The wrist drives of our robot must measure the torque they pass on. This piece sits between gear and next link and does the measuring. Rated torque is 10 N m, peak 36; a loaded hand on a level forearm also bends it with up to about 20 N m.

Heights count from the drive's mounting face. The gear's output face is at 6.5 mm: 50 mm across, a 39 mm register 1.3 mm deep, six M3 threads on 44 mm. The gear's grease must stay in.

The next link's face is at 14.5 mm. It has a 16 mm bore, a hole for a 3 mm dowel and eight M3 clearance holes, at ten places on a 22 mm circle; dowel and leads take the two opposite free ones.

A cable tube, 12 mm outside and 10 inside, is bonded in from the gear's side, and a 3 mm long bush of the same diameters from the other.

Four bought semiconductor shear gauges of 3 × 6 mm, with a gauge factor of 130, go on it. Six per robot, 600 a year.

It must be soft enough in twist to read, and yet closed against grease. So I put four blind pockets between rim and hub, not through windows. Their 1 mm floors hold the grease and carry one gauge each, 90° apart, so that bending cancels in the bridge. Four spokes, about 4 mm wide, stand between the pockets and take the bending. At 20 N m the most loaded one bears 20,000 / (2 × 16.5) = 606 N, which bends its 4 × 5 mm section with about 73 MPa.

The floors span 304 of the 360 degrees. If they carried everything, shear at 16.5 mm radius would be 10,000 / (304/360 × 2π × 16.5² × 1) = 6.9 MPa rated and 25 at peak. 7075 bears that easily. The spokes lower it further, so the signal has to be calibrated.

The rim is 4 mm thick. M3 heads on it end 1 mm below the link's face. The hub is 28 mm across, with a 16 mm spigot. A 3 mm groove opposite the dowel leads the gauges' wire to the bore, where a lip stops both tube and bush.

It is turned, then pockets and holes are milled. The hub's threads go right through, so their screws need sealing. So does the rim's joint with the gear, which is metal on metal: it gets a thin coat of liquid sealant.

CAD program (build123d, mm):

```python
"""Torque sensor 14. The rim is screwed to the reducer and the hub to the next link. The floors of its pockets close the gear's grease room and carry the shear gauges. Links round the hub join these, and their screened lead lies in a groove."""

import math
from collections import namedtuple
from dataclasses import dataclass
from functools import cache
from build123d import *

SLIP = 0.04
PRESS = 0.02
LEAD = 0.5  # lead-in chamfer
PITCH = {3: 0.5, 4: 0.7, 5: 0.8, 6: 1, 8: 1.25, 10: 1.5}
CLEAR = {3: 3.4, 4: 4.5, 5: 5.5, 6: 6.6, 8: 9}


@dataclass(frozen=True)
class Tail:
    """What the modules of one family share behind the motor: bearings, brake, encoders, board and cap."""
    name: str
    tube: tuple  # cable tube: outside, bore
    bush: tuple  # outside, length
    bearing: tuple  # name, bore, outside, width
    seal: tuple  # outside, width
    journal: float  # under wave generator and brake hub
    rear_wall: float
    od: float
    pcd: float
    brake: tuple  # diameter, length, N m
    room: float  # over the board
    window: float  # for the harness
    lead: tuple  # the motor's: diameter, its hole, radius of its socket
    track: float  # inner radius of the motor encoder's track, where its chip stands
    rings: tuple  # outside diameters of the encoder rings: the motor's, the output's
    poles: int  # of the motor's ring


@dataclass(frozen=True)
class Module:
    """A joint module about z. It seats on z = 0, with its output above and its motor below."""
    size: int
    ratio: int
    torque: tuple  # rated, peak, N m
    grams: int  # of the reducer
    od: float
    ring: float  # length of the reducer's fixed ring
    mount: tuple  # bolt circle, thread, count, screw length
    wall: float  # of the link under the mounting screws
    out: tuple  # the reducer's output: diameter, height, bolt circle, screw length, count
    teeth_d: float
    rim: float  # the torque sensor's
    hub: tuple  # diameter, height, bolt circle, thread, count
    spigot: float
    dowel: float
    flange: float
    motor: tuple  # outside, stack, length, stator bore, rotor bore, N m, grams
    tail: Tail
    cup: bool = False  # a component set in a case of our own, where the others are hollow units

    pilot = property(lambda s: s.out[0] + 4)
    face = property(lambda s: s.out[1] + s.hub[1])  # the output face
    body_d = property(lambda s: s.motor[0] + 7)
    front = property(lambda s: -s.ring - s.flange)  # the housing's mouth
    roof = property(lambda s: s.front - STEP)  # of the motor's room
    floor = property(lambda s: s.roof - s.motor[2] - 2)
    stack = property(lambda s: s.floor + 1 + (s.motor[2] - s.motor[1]) / 2)  # the stator's shoulder
    back = property(lambda s: s.floor - s.tail.rear_wall)
    board = property(lambda s: s.back - BOARD_AT)
    end = property(lambda s: s.board - BOARD_T - s.tail.room)  # the lid over the board
    nose = property(lambda s: s.roof + s.tail.bearing[3] + s.tail.seal[1] + 10.5 if s.cup else s.out[1] - 2.5)  # of the motor shaft


STEP = 1.5
SPIGOT_H = 3
BOARD_T = 1.6
BRAKE_FLANGE = 2
STANDOFF = 18
BOARD_AT = BRAKE_FLANGE + STANDOFF  # behind the housing
ARM_TAIL = Tail("arm", (12, 10), (14, 6), ("6803", 17, 26, 5), (23, 3), 16.5, 8, 57, 48, (40, 9, 0.6), 8.2, 10, (3.2, 5.5, 24), 17.5, (40.5, 22), 10)
M14 = Module(14, 100, (10, 36), 330, 70, 17, (64, 3, 6, 30), 5, (50, 6.5, 44, 10, 6), 35.6, 4, (28, 8, 22, 3, 8), 16, 3, 3, (50, 8, 16, 35, 26, 0.25, 105), ARM_TAIL)
POCKET_W, SPOKE_ANGLE, WEB = 4, 14, 1  # the torque sensor's four spokes lie between four blind pockets
LEAD_GROOVE = 3


def polar(radius, angle):
    return radius * math.cos(math.radians(angle)), radius * math.sin(math.radians(angle))


def bolt_circle(pcd, count, start=None):
    """Places on a circle; unless told otherwise, the x axis stays free."""
    return [polar(pcd / 2, 360 * k / count + (180 / count if start is None else start)) for k in range(count)]


def chamfered(corners):
    """An outline from corners (u, v); a third number is a chamfer."""
    points = []
    for k, (u, v, *size) in enumerate(corners):
        for other in (corners[k - 1], corners[(k + 1) % len(corners)]) if size else ():
            far = math.dist((u, v), other[:2])
            points.append((u + (other[0] - u) * size[0] / far, v + (other[1] - v) * size[0] / far))
        points += [] if size else [(u, v)]
    return points


def outline(corners, plane=Plane.XY):
    """A sketch from corners (u, v); a third number is a radius."""
    with BuildSketch(plane) as sketch:
        Polygon(*[c[:2] for c in corners], align=None)
        for u, v, *radius in corners:
            if radius:
                fillet(vertices().sort_by_distance((u, v, 0))[0], radius[0])
    return sketch.sketch


def half_section(corners):
    """The sketch of a turned piece, from corners (r, z) or (r, z, chamfer)."""
    return outline(chamfered(corners), Plane.XZ)


def turned(corners):
    with BuildPart() as piece:
        revolve(half_section(corners), axis=Axis.Z)
    return piece.part


Bore = namedtuple("Bore", "at along d depth kind")


def bores(plane, places, d, depth, kind="drill"):
    """Holes that go down from a plane."""
    return [Bore(plane.from_local_coords((*p, 0)), -plane.z_dir, d, depth, kind) for p in places]


def drilled_depth(bore):
    return bore.depth + {"blind tap": 1.6 * PITCH.get(bore.d, 0), "blind ream": 0.6}.get(bore.kind, 0)


@cache
def bore_shape(d, depth, kind):
    r, low = d / 2, drilled_depth(Bore(0, 0, d, depth, kind))
    corners = [(0, 0), (r, 0), (r, depth), (0, depth)]
    if kind.startswith("blind"):
        core = r - (PITCH[d] / 2 if kind == "blind tap" else 0.1)
        corners[3:] = [(core, depth), (core, low), (0, low + 0.6 * core)]
    if kind == "countersink":
        corners[1:3] = [(1.12 * d, 0), (CLEAR[d] / 2, 1.12 * d - CLEAR[d] / 2), (CLEAR[d] / 2, depth)]
    return turned(corners).solid()


def drill(holes):
    """Cuts holes from the piece that is being built."""
    add([bore_shape(h.d, h.depth, h.kind).moved(Plane(h.at, z_dir=h.along).location) for h in holes], mode=Mode.SUBTRACT)


def sensor_pilot(m):
    return m.hub[0] + 11


def tube_span(m):
    return m.board + 2, m.face - LEAD_GROOVE - 1


def sensor_section(m):
    """The cable tube stops on a lip in its bore, and the grommet on the lip's other side."""
    low, tube, lip, pilot, spigot = m.out[1], m.tail.tube[0] / 2, m.tail.tube[1] / 2, (sensor_pilot(m) - SLIP) / 2, (m.spigot - SLIP) / 2
    return [(tube, low - 1, LEAD), (pilot, low - 1, 0.3), (pilot, low), (m.out[0] / 2, low, LEAD), (m.out[0] / 2, low + m.rim, LEAD), (m.hub[0] / 2, low + m.rim),
            (m.hub[0] / 2, m.face, 0.3), (spigot, m.face), (spigot, m.face + SPIGOT_H, LEAD), (tube, m.face + SPIGOT_H, LEAD), (tube, m.face), (lip, m.face), (lip, tube_span(m)[1]), (tube, tube_span(m)[1])]


def dowel_place(m):
    return -m.hub[2] / 2, 0


def hub_bolts(m):
    """Two places of the circle stay free: one for the dowel, the other for the cables."""
    return [p for p in bolt_circle(m.hub[2], m.hub[4] + 2, 0) if abs(p[1]) > 1]


def rim_bolts(m):
    return bolt_circle(m.out[2], m.out[4])


def sensor_holes(m):
    face, deep = Plane.XY.offset(m.face), m.hub[1] + 1
    return (bores(Plane.XY.offset(m.out[1] + m.rim), rim_bolts(m), CLEAR[m.mount[1]], m.rim + 1)
            + bores(face, hub_bolts(m), m.hub[3], deep, "tap") + bores(face, [dowel_place(m)], m.dowel - PRESS, deep, "ream"))


def pocket_radius(m):
    return (m.hub[0] + POCKET_W) / 2 + 0.5


def pocket_floor(m):
    return m.out[1] - 1 + WEB


m = M14

with BuildPart() as sensor:
    revolve(half_section(sensor_section(m)), axis=Axis.Z)
    with BuildSketch(Plane.XY.offset(pocket_floor(m))):
        for k in range(4):
            SlotArc(CenterArc((0, 0), pocket_radius(m), 90 * k - 45 + SPOKE_ANGLE, 90 - 2 * SPOKE_ANGLE), POCKET_W)
    extrude(amount=m.rim + 1, mode=Mode.SUBTRACT)
    with Locations((0, 0, m.face - LEAD_GROOVE)):
        Box(m.hub[0], LEAD_GROOVE, LEAD_GROOVE + SPIGOT_H, align=(Align.MIN, Align.CENTER, Align.MIN), mode=Mode.SUBTRACT)
    drill(sensor_holes(m))

result = sensor.part
```
